This is the pressure shell of a DN100 butterfly valve for water at 20.7 bar, tested at 31 bar, indoors and out; 12,000 a year. Its ends take AWWA C606 couplings (114.3 mm outside, groove 110.1 +0/−0.5 across, 9.5 wide, 15.9 from the end), at most 130 mm apart. Measured from the pipe axis, it holds a rubber-faced disc of 49.85 mm radius with hub faces at 46.75, to be squeezed 0.5 mm. Above are an 18 × 20 × 15 bush from 48.5, a 22 mm stem collar over it, a 25 mm gland bush from 96 to 116 with a 29.8 rim 3 thick, a 30 mm circlip over it, and an ISO 5211 F07 face at 126. Below are an 18 mm fixed stem with O-rings at 61 and 66.5 and a 20 mm head from 74 to 80.9, then an M22 × 1.5 plug, 14 long, on a 1.5 mm ring seated at 94.

The shape is a barrel with a neck, a flange and a boss, so it is sand cast in ductile iron and machined only where something fits. Epoxy powder, 0.25 mm thick, keeps off rust. The cuts for the seat, the coupling grooves and the flange's spigot recess allow for it. The stems' bores, the 30 mm recess and the plug's thread are cut to final size and must be masked: coated, the 18 mm bore would shrink to 17.5 and the recess to 29.5, too small for the stem and the 29.8 rim. The seat is 99.2 mm across with flats at 46.5, which coated become 98.7 and 46.25 and give the 0.5 mm squeeze. The groove is cut to 109.4 and ends at 109.9.

At 116 mm long, the body covers the open disc by 8 mm at each end. The wall at the groove is 4.2 mm; 31 bar stresses it to 3.1 × 101 / (2 × 4.2) = 37 MPa.

The neck's bores step wider toward the top, so bush, stem and gland bush all enter from above. The 30° lead-ins guide the O-rings. The flange is 13 mm thick and faced underneath for nuts. Neck and boss are eight-sided, with slightly crowned faces at the parting line for draft.

The model, in CadQuery:

```python
"""Body."""

from math import radians, tan
import cadquery as cq

STOCK = 2
CAST_R = 3
LEAD_ANGLE = 30  # lead-ins
LEAD, DRILL_POINT = tan(radians(LEAD_ANGLE)), tan(radians(20))
LENGTH, BORE_D = 116, 101
END_D, BAND_W, GROOVE_D, GROOVE_W, END_BREAK = 114.3, 15.9, 110.1, 9.5, 0.8  # AWWA C606 cut groove, 4 inch
COAT = 0.25  # epoxy, inside and out, save in the masked bores and thread of neck and boss; the body is drawn bare
GROOVE_CUT = GROOVE_D - 0.2 - 2 * COAT  # coated, it lies within the standard's +0, -0.5
BARREL_D, BARREL_W = 121.5, 54
SHOULDER_X = LENGTH / 2 - BAND_W - GROOVE_W
SEAT_D, SEAT_FLAT, SEAT_R = 99.2, 46.5, 10  # seat band, with a flat round each stem
THROAT_D, THROAT_X = 92, 18  # cones that lead to the seat
CONE_X = THROAT_X + (BORE_D - THROAT_D) / 2 / LEAD
NECK_AF, BOSS_AF, BOSS_END = 37, 35, 94
CROWN = 0.4  # draft on the neck's and boss's faces at the parting
FRONT_PAD, FRONT_PAD_Z = (25, 16), 93.5
BACK_PAD, BACK_PAD_Z, BACK_PAD_Y = (27, 28), 88, 21
FLANGE_D, BOLT_CIRCLE, BOLT_HOLE = 90, 70, 9  # ISO 5211 F07
SPIGOT_D, SPIGOT_H = 55 + 0.2 + 2 * COAT, 3  # coated, this recess takes the 55 spigot of ISO 5211 F07
FLANGE_TOP, FLANGE_T = 126, 13
FLANGE_UNDER, COLLAR_D = FLANGE_TOP - FLANGE_T, 48  # faced for the nuts outside a cast collar
RECESS_D = 30
CLIP_GROOVE_D = 31.4
CLIP_GROOVE_W = 1.3
RECESS_Z = FLANGE_TOP - 10
PLUG_D = 22
PLUG_PITCH = 1.5
PLUG_TAP_L, PLUG_DRILL_L = 17.5, 20
JOURNAL, BUSH_D, BUSH_L = 18, 20, 15  # ISO 3547 bush 18 x 20 x 15
BUSH_Z, STEM_HOLE, RELIEF_D = SEAT_FLAT + 2, 18.5, 24.5  # the neck's bush is pressed from above onto a shoulder
BORE_LEAD = 1.5
HOLE_BREAK = 0.5
GLAND_PLAY = 0.3
GLAND_D = 25
GLAND_L = 20
GLAND_RIM_T = 3
GLAND_Z, CLIP_Z = RECESS_Z - GLAND_L, RECESS_Z + GLAND_RIM_T + GLAND_PLAY


def octagon(across):
    """Section of neck and boss. The two faces on the parting line are crowned for draft."""
    a, s = across / 2, across / 2 * tan(radians(22.5))
    return (
        cq.Sketch()
        .segment((a, s), (s, a))
        .segment((s, a), (-s, a))
        .segment((-s, a), (-a, s))
        .arc((-a, s), (-a - CROWN, 0.0), (-a, -s))
        .segment((-a, -s), (-s, -a))
        .segment((-s, -a), (s, -a))
        .segment((s, -a), (a, -s))
        .arc((a, -s), (a + CROWN, 0.0), (a, s))
        .assemble()
        .vertices()
        .fillet(1.5)
    )


def drafted_box(length, z0, z1, reach):
    """Trims stock so that it has draft both ways from the parting plane y = 0."""
    return (
        cq.Workplane("XZ", origin=(0, 0, (z0 + z1) / 2))
        .rect(length, z1 - z0)
        .extrude(reach, taper=1)
        .mirror("XZ", union=True)
    )


def root_edges(z):
    """Selects the edges where the neck or boss meets the barrel or flange at height z."""
    return cq.selectors.BoxSelector((-NECK_AF, -NECK_AF, z - 5), (NECK_AF, NECK_AF, z + 5), boundingbox=True)


def body_casting():
    ridge = STOCK + 0.5  # the stock on the parting line
    end_x, end_r = LENGTH / 2 + 2 * STOCK, END_D / 2 + STOCK
    flange = (
        cq.Workplane(origin=(0, 0, FLANGE_UNDER - ridge - 1))
        .circle(FLANGE_D / 2)
        .extrude(FLANGE_T + 2 * ridge + 2)
        .faces("<Z")
        .edges()
        .chamfer(ridge + 2)
        .intersect(drafted_box(2 * FLANGE_D, FLANGE_UNDER - ridge, FLANGE_TOP + ridge, FLANGE_D))
    )
    half = (
        cq.Sketch()
        .polygon([(-end_x, 0), (end_x, 0), (end_x, end_r), (SHOULDER_X, end_r), (BARREL_W / 2, BARREL_D / 2),
                  (-BARREL_W / 2, BARREL_D / 2), (-SHOULDER_X, end_r), (-end_x, end_r), (-end_x, 0)])
        .vertices(">Y")
        .fillet(2 * CAST_R)
    )
    boss = cq.Workplane().placeSketch(octagon(BOSS_AF)).extrude(-(BOSS_END + ridge + 0.5))
    neck = cq.Workplane().placeSketch(octagon(NECK_AF)).extrude(FLANGE_UNDER)

    casting = cq.Workplane().placeSketch(half).revolve(360, (0, 0, 0), (1, 0, 0))
    casting = casting.union(boss).edges(root_edges(-BARREL_D / 2)).fillet(CAST_R)
    casting = casting.faces("<Z").edges().fillet(2 * CAST_R)
    casting = casting.union(neck).edges(root_edges(BARREL_D / 2)).fillet(CAST_R)
    casting = casting.union(flange).edges(root_edges(FLANGE_UNDER - ridge)).fillet(CAST_R)
    for size, z, y in ((FRONT_PAD, FRONT_PAD_Z, -NECK_AF / 2 - 0.3), (BACK_PAD, BACK_PAD_Z, BACK_PAD_Y)):
        pad = (
            cq.Workplane(cq.Plane((0, y, z), (1, 0, 0), (0, -y, 0)))
            .placeSketch(cq.Sketch().rect(*size).vertices().fillet(2))
            .extrude(abs(y) - 8, taper=-8)
            .faces(cq.selectors.NearestToPointSelector((0, 2 * y, z)))
            .edges()
            .fillet(1)
        )
        casting = casting.union(pad)
    return casting.intersect(drafted_box(2 * end_x - 1, -BOSS_END - ridge, 2 * FLANGE_TOP, BARREL_D))


def seat_section():
    return (
        cq.Sketch()
        .circle(SEAT_D / 2)
        .rect(2 * SEAT_D, 2 * SEAT_FLAT, mode="i")
        .vertices(">Y or <Y")
        .fillet(SEAT_R)
    )


end, r, band_x = LENGTH / 2, END_D / 2, LENGTH / 2 - BAND_W
body = body_casting()

# end faces, gasket bands, grooves and bore
ends = (
    cq.Workplane()
    .polyline([(0, 0), (end + 10, 0), (end + 10, r + 5), (SHOULDER_X, r + 5), (SHOULDER_X, GROOVE_CUT / 2),
               (band_x, GROOVE_CUT / 2), (band_x, r), (end - END_BREAK, r), (end, r - END_BREAK),
               (end, BORE_D / 2 + END_BREAK), (end - END_BREAK, BORE_D / 2), (CONE_X, BORE_D / 2),
               (THROAT_X, THROAT_D / 2), (0, THROAT_D / 2)])
    .close()
    .revolve(360, (0, 0, 0), (1, 0, 0))
    .mirror("YZ", union=True)
)
body = body.cut(ends)
body = body.cut(cq.Workplane("YZ", origin=(-CONE_X, 0, 0)).placeSketch(seat_section()).extrude(2 * CONE_X))

# top of the flange and end of the boss
body = body.intersect(
    cq.Workplane(origin=(0, 0, -BOSS_END))
    .box(2 * LENGTH, 2 * LENGTH, FLANGE_TOP + BOSS_END, centered=(True, True, False))
)
body = body.cut(
    cq.Workplane(origin=(0, 0, FLANGE_UNDER)).circle(FLANGE_D / 2 + 1).circle(COLLAR_D / 2).extrude(-2 * STOCK)
)
body = body.cut(
    cq.Workplane(origin=(0, 0, FLANGE_TOP))
    .polarArray(BOLT_CIRCLE / 2, 45, 360, 4)
    .circle(BOLT_HOLE / 2)
    .extrude(-FLANGE_T)
)

# the boss: plug thread, lead-in and the lower stem's bore
bore, drill, tap_z, drill_z = JOURNAL / 2, (PLUG_D - PLUG_PITCH) / 2, PLUG_TAP_L - BOSS_END, PLUG_DRILL_L - BOSS_END
body = body.cut(
    cq.Workplane("XZ")
    .polyline([(0, -BOSS_END), (PLUG_D / 2, -BOSS_END), (PLUG_D / 2, tap_z), (drill, tap_z), (drill, drill_z),
               (bore, drill_z + (drill - bore) / LEAD), (bore, -SEAT_FLAT - HOLE_BREAK), (bore + HOLE_BREAK, -SEAT_FLAT),
               (0, -SEAT_FLAT)])
    .close()
    .revolve(360, (0, 0, 0), (0, 1, 0))
)

# the neck: bush seat, relief and gland seat, then the recesses and the circlip's groove
hole, seat, relief, gland, flare = STEM_HOLE / 2, BUSH_D / 2, RELIEF_D / 2, GLAND_D / 2, BORE_LEAD * LEAD
body = body.cut(
    cq.Workplane("XZ")
    .polyline([(0, SEAT_FLAT), (hole + HOLE_BREAK, SEAT_FLAT), (hole, SEAT_FLAT + HOLE_BREAK), (hole, BUSH_Z), (seat, BUSH_Z),
               (seat, BUSH_Z + BUSH_L), (seat + flare, BUSH_Z + BUSH_L + BORE_LEAD),
               (relief, BUSH_Z + BUSH_L + BORE_LEAD + (relief - seat - flare) * DRILL_POINT), (relief, GLAND_Z - 2),
               (gland, GLAND_Z - 2), (gland, RECESS_Z - BORE_LEAD), (gland + flare, RECESS_Z), (0, RECESS_Z)])
    .close()
    .revolve(360, (0, 0, 0), (0, 1, 0))
)
for d, z, height in ((RECESS_D, RECESS_Z, FLANGE_TOP - RECESS_Z), (SPIGOT_D, FLANGE_TOP - SPIGOT_H, SPIGOT_H),
                     (CLIP_GROOVE_D, CLIP_Z, CLIP_GROOVE_W)):
    body = body.cut(cq.Workplane(origin=(0, 0, z)).circle(d / 2).extrude(height))

result = body
```
